When a microscope's coarse focus knob is released, friction must stop the objectives from sinking. This part rubs on the knob and is pressed by a spring.
- Knob: ABS, with a flat ring face from 20.2 to 37.6 mm diameter. Its other side rubs on a fixed brass flange at a mean radius of 11.6 mm.
- Wave spring on the opposite side: 20.3 to 28 mm diameter, 40 N, adjustable to 80 N by a threaded ring beyond it.
- Fixed sleeve through the middle: 19.95 mm diameter, with a lengthwise keyway 3.2 mm wide whose floor is 9 mm from the axis.
- The weight puts 75 N mm on the knob. Both rubbing faces together should hold at least twice that at 40 N, with friction taken as 0.2.
- Turning the knob must not turn the spring or the ring.
- It should move smoothly, without jerks.
- 1,000 a year; 5 to 40 °C.

Smooth slip against an ABS knob calls for a slippery plastic, so I cut this washer from 2 mm acetal sheet by laser, which needs no tooling.

It runs from 20.3 to 30 mm diameter, so it covers the spring and rubs at a mean radius of 12.6 mm. At 40 N it holds 40 x 0.2 x 12.6 = 101 N mm. The knob's other face adds 40 x 0.2 x 11.6 = 93 N mm. Together that is 2.6 times the 75 N mm needed.

A washer free to turn would drag the spring round, and the ring with it, and the setting would drift. A tab 2.8 mm wide therefore reaches inward into the sleeve's keyway, to 0.2 mm above its floor.

At 80 N the tab takes 201/9.5 = 21 N. It touches the keyway's side over 0.65 x 2 mm, which makes 16 MPa, well within what acetal bears. The play in bore and keyway lets the washer slide along and follow the spring.

CAD program (build123d, mm):

```python
"""Friction washer."""

from build123d import *

CUT = Mode.SUBTRACT
UP = Rot(0, 0, 0)


def rounds(*steps, at=UP, mode=Mode.ADD):
    """Cylinders (d, z0, z1) on the z axis of a place."""
    for d, z0, z1 in steps:
        with Locations(at * Pos(0, 0, (z0 + z1) / 2)):
            Cylinder(d / 2, abs(z1 - z0), mode=mode)


def block(x0, x1, y0, y1, z0, z1, r=0, at=UP, mode=Mode.ADD):
    prism([(x0, y0), (x1, y0), (x1, y1), (x0, y1)], z0, z1, r, at, mode)


def prism(corners, z0, z1, r=0, at=UP, mode=Mode.ADD, taper=0):
    with BuildSketch(Plane(at).offset(z0)) as outline:
        Polygon(*corners, align=None)
        if r:
            fillet(outline.vertices(), r)
    extrude(outline.sketch, z1 - z0, dir=Plane(at).z_dir, taper=taper, mode=mode)


with BuildPart() as washer:
    rounds((30, 0, 2))
    rounds((20.3, 0, 2), mode=CUT)
    block(-1.4, 1.4, 9.2, 12, 0, 2)

result = washer.part
```
